- Light-tight outer cover for the rear wall of a satellite's telescope shade; one a year.
- Datum: middle of the wall's bottom edge, x across, y up.
- Area to cover: 894 wide, 980 high. Other covers meet it along all four edges.
- The wall behind is an open metal frame. Solid metal is found only in a rim about 70 wide, starting 5 in from the side edges, and in two diagonals.
- Screw heads that must stay reachable: four, 7.6 across, at x = ±130 and ±280, y = 18; four, 9.5 across, at x = ±424, y = 920 and 942.
- Sees vacuum and sunlight.

Most of this wall is open, so the cover has to span the gaps by itself and can be held only where there is metal. I use 0.5 mm dark polyester film, stiff enough to stay flat between its fixings, and cut it on the laser.

Six bonded buttons hold it, through holes of 18.5 mm. They stand at x = ±395 and heights of 60, 500 and 950, so each 22 mm head lies fully over the rim's upright posts.

Eight holes of 10 mm pass the screw heads, so these screws can be reached with the cover in place. The outline matches the wall exactly. Its edges are taped to the frame, and the tape peels off for service.

The part in CadQuery (millimetres):

```python
"""Back shade blanket. Its y counts from the satellite's base, 750 below the wall's bottom edge.
Seen from above, the satellite's walls form a hexagon round its upright middle axis, Z."""

import math
import cadquery as cq


def sin(degrees):
    return math.sin(math.radians(degrees))


def both(*values):
    return [sign * v for v in values for sign in (-1, 1)]


def grid(xs, ys):
    return [(x, y) for x in xs for y in ys]


def half_side(own, other):
    """Half the length of a side of the hexagon, from its own and its neighbours' distances to Z."""
    return (other - own / 2) / sin(60)


WIDE, NARROW = 920, 1066  # from Z to the long and the short walls
BUS_TOP, SHADE_TOP = 750, 1730
FILM = 0.5
BUTTON_STEM = 18
LEAD_HOLE = 10
BACK_SHADE_BUTTONS = grid(both(395), (810, 1250, 1700))
FOOT_ROWS = (both(120, 340, 520), both(130, 280))
FOOT_ROW_AT = BUS_TOP + 18
ROOF_BEAM_AT = 424
BEAM_ROWS = (1670, 1692)
BEAM_SCREWS = grid(both(ROOF_BEAM_AT), BEAM_ROWS)


def foot_row(kind):
    return grid(FOOT_ROWS[kind], (FOOT_ROW_AT,))


def make_back_shade_blanket():
    return (
        cq.Workplane("XY")
        .moveTo(0, (BUS_TOP + SHADE_TOP) / 2)
        .rect(2 * half_side(NARROW, WIDE), SHADE_TOP - BUS_TOP)
        .pushPoints(BACK_SHADE_BUTTONS)
        .circle((BUTTON_STEM + 0.5) / 2)
        .pushPoints(foot_row(1) + BEAM_SCREWS)
        .circle(LEAD_HOLE / 2)
        .extrude(FILM)
    )


result = make_back_shade_blanket()
```
